Please design the nut that holds a handle knob's steel spindle in a fishing reel's crank arm.

Datum: the arm's outer face, where the nut seats. The spindle has an M7 x 0.5 thread that ends at a shoulder 2.3 mm up. A ball bearing sits on that shoulder, and its outer ring turns with the knob. From 1.2 mm up, the knob's turning foot surrounds the nut with a 9.99 mm bore. The nut is tightened before the knob goes on, so a thin spanner can reach it then.

The hand pushes on the knob with 150 N, 42 mm from the arm, from changing directions. Salt spray; 1,200 a year.

There is room for a ring only, inside a turning bore and under a bearing. The nut is 9.5 mm across, 0.24 mm clear of the bore. It is 2 mm high, 0.3 mm below the bearing. A standard hexagon nut would not fit.

Two flats, 8.8 mm apart, take the spanner and leave 0.9 mm of wall outside the thread.

The push makes 150 × 42 = 6.3 Nm, which tries to tip the spindle over the nut's edge. With a 4.4 mm lever to the flat, the thread pulls with about 1.4 kN. Spread over some 30 mm² of thread, that is near 50 MPa, which is low for stainless steel.

I choose 303, turned from 9.5 mm bar so that the outside needs no cut, then threaded and milled. Thread locker keeps it from working loose.

The part in OpenSCAD (millimetres):

```openscad
// Spindle nut.

$fn = 96;

EYE_D = 7;
NUT_D = 9.5;
NUT_FLATS = 8.8;
NUT_T = 2;

eps = 0.01;

intersection() {
    difference() {
        cylinder(d = NUT_D, h = NUT_T);
        translate([0, 0, -eps])
            cylinder(d = EYE_D, h = NUT_T + 2 * eps);
    }
    cube([NUT_FLATS, 20, 20], center = true);
}
```
